On a climbing machine, a carriage travels 320 mm and drags the moving end of a cable chain; design the piece that joins them, for two machines a year. From the carriage's centre and front face, the carriage offers two M5 threads at x = -38 and -2, y = -208. The chain's last link is 48 mm wide and 40 long, sits 140 mm above the face at x = -111, y = -264, and takes one M4 screw. Two cables are tied down just beyond it, near x = -79. Guide-block screws between x = -103 and -67, y = -242 and -210, must stay clear. A fixed tray wall runs beside the carriage over its whole travel, with its near face at y = -236 and its top 58 mm above the carriage's face; the piece must pass it. The chain tugs with up to 50 N.

The chain sits outboard of the threads and 140 mm above them, so a Z of folded sheet joins the two with two bends and no welds. The foot takes the M5 screws, the web rises, and the top flange turns outward under the chain. The web's outer side, at y = -233, passes the tray wall with a gap of 3 mm.

I use 5 mm 5052, which folds at a 6 mm inner radius without cracking and gives the M4 screw 5 mm of thread, so no nut is needed under the chain. The flange is 60 mm wide, which keeps the 48 mm link on the flat part, and 141 mm long, so the cable ties have room behind the link.

The guide-block screws lie under the outer part. There I cut away foot and web up to 60 mm high, and the foot keeps 60 mm of length. At that section 50 N from the side, 140 mm up, bends the web with 28 MPa.

CAD program (CadQuery, mm):

```python
"""Left bracket."""

import cadquery as cq

CLEAR = {3: 3.4, 4: 4.5, 5: 5.5, 6: 6.6, 8: 9, 10: 11, 12: 13.5, 16: 16.2, 20: 20.5}

BEAM_W = -238
BEAM = (40, 80, 4)
BEAM_FRONT = BEAM_W + BEAM[1] / 2
RAIL_SEAT = -248
STEP_SHOWN = 16
GUIDE_H = 30
CARRIAGE = (260, 496, 12)
CARRIAGE_BACK = RAIL_SEAT + GUIDE_H
CARRIAGE_FRONT = CARRIAGE_BACK + CARRIAGE[2]
CHAIN_H = 26
CHAIN_R = 65
CHAIN_PITCH = 40
TRAY_T = 2
BRACKET_T = 5
CHAIN_FRONT_LINKS = 4
CHAIN_BEND = {-1: (-235, -264), 1: (-285, 335)}  # x and y of the middle of each chain's bend, from the middle of the travel
CHAIN_AXIS_W = BEAM_FRONT + TRAY_T + CHAIN_H / 2 + CHAIN_R
BRACKET_TOP = CHAIN_AXIS_W + CHAIN_R - CHAIN_H / 2
CHAIN_MOVING_U = (CHAIN_FRONT_LINKS - 0.5) * CHAIN_PITCH

BRACKET_SCREWS = [(-38, -208), (-2, -208)]


def chain_end(side):
    """Where a chain's moving end is screwed, from the middle of the carriage."""
    return CHAIN_BEND[side][0] + CHAIN_MOVING_U - STEP_SHOWN, CHAIN_BEND[side][1]


top, (u, v) = BRACKET_TOP - CARRIAGE_FRONT - BRACKET_T, chain_end(-1)
inner = 6
outer = inner + BRACKET_T
back, front = -233, -233 + BRACKET_T  # the two sides of the upright

bracket = (
    cq.Workplane("YZ", origin=(u - 20, 0, 0))
    .moveTo(v - 24, top)
    .lineTo(back - inner, top)
    .tangentArcPoint((back, top - inner), relative=False)
    .lineTo(back, outer)
    .tangentArcPoint((back + outer, 0), relative=False)
    .lineTo(-196, 0)
    .lineTo(-196, BRACKET_T)
    .lineTo(front + inner, BRACKET_T)
    .tangentArcPoint((front, BRACKET_T + inner), relative=False)
    .lineTo(front, top + BRACKET_T - outer)
    .tangentArcPoint((front - outer, top + BRACKET_T), relative=False)
    .lineTo(v - 24, top + BRACKET_T)
    .close()
    .extrude(30 - u)
)

# clears the guide's screws
pocket = cq.Workplane("XY").box(-50 - (u - 40), 50, 61, centered=False).translate((u - 40, -240, -1))
chain_hole = cq.Workplane("XY", origin=(u, v, top)).circle(4 / 2).extrude(100)
screw_holes = cq.Workplane("XY").pushPoints(BRACKET_SCREWS).circle(CLEAR[5] / 2).extrude(BRACKET_T)

result = bracket.cut(pocket).cut(chain_hole).cut(screw_holes)
```
